The tail of a glider sits on a 10 mm carbon tube that slides into a socket in the pod and comes off for packing. This part stays on the tube, stops it at the right depth and keeps the tail upright. From the socket's rear face, a slot in its top runs 6.7 mm forward, 2.5 wide. A ring with M14 x 1 thread, 13 mm across its crests and 9.3 deep inside to a lip with a 10.4 mm hole, slides over the part from behind and pulls it against the socket. The user must not be able to start the ring with the tail turned wrong. A 1.5 x 4 mm pin passes through the top of the tube 1.2 mm behind the socket's face. The tail can twist with 0.15 N m. Yearly need: 10,000.

The collar is a nylon ring of 12.5 mm outside, which passes inside the thread's 13 mm, and 10.1 mm inside for a glued seat on the tube. It is 3 mm long, and a side core forms the hole for the pin.

A key on top runs forward into the socket's slot. It is 2.4 wide and no higher than the collar, so the threaded ring turns freely over it. Its length comes from the ring: the thread can first catch when the collar is 9.3 - 3 = 6.3 mm short of the socket. At 6.6 mm the key is already in its slot by then, and a tail turned wrong keeps the ring off the thread. The last 2 mm narrow to 0.8 to find the slot.

A twist of 0.15 N m presses the key's side with 27 N, about 5 MPa.

The part in OpenSCAD (millimetres):

```openscad
// Boom collar. Pinned and glued on the boom: the ring draws it against the socket, where its pointed key stops the tail from turning.

$fn = 96;
eps = 0.01;

GLUE = 0.05;  // a side, in a glued seat
BOOM_D = 10;
BOOM_PIN = [1.5, 4];
SOCKET_X = [255, 312.6];
RING_D = 17.6;
RING_X = [306.3, 317];
RING_LIP = 1.4;
// the ring can't reach its thread until the key is in its slot
COLLAR_D = 12.5;
KEY_W = 2.4;
KEY_L = 6.6;
KEY_POINT = [2, 0.8];  // length, width of the tip
BOOM_PIN_X = 1.2;  // behind the socket's face
COLLAR_L = RING_X[1] - RING_LIP - SOCKET_X[1];

// A round bar along x, from x[0] to x[1].
module rod(x, d) {
    translate([x[0], 0, 0])
        rotate([0, 90, 0])
            cylinder(d = d, h = x[1] - x[0]);
}

// The key's plan view, running a little way into the collar.
module key_plan() {
    half = KEY_W / 2;
    point = KEY_POINT[0];
    tip = KEY_POINT[1];
    polygon([
        [-KEY_L, -tip / 2],
        [point - KEY_L, -half],
        [eps, -half],
        [eps, half],
        [point - KEY_L, half],
        [-KEY_L, tip / 2]
    ]);
}

difference() {
    intersection() {
        rod([-KEY_L - 1, COLLAR_L + 1], COLLAR_D);
        union() {
            linear_extrude(height = RING_D)
                key_plan();
            translate([0, -RING_D / 2, -RING_D / 2])
                cube([COLLAR_L, RING_D, RING_D]);
        }
    }
    rod([-KEY_L - 1, COLLAR_L + 1], BOOM_D + 2 * GLUE);
    translate([BOOM_PIN_X, 0, 0])
        cylinder(d = BOOM_PIN[0] + GLUE, h = RING_D);
}
```
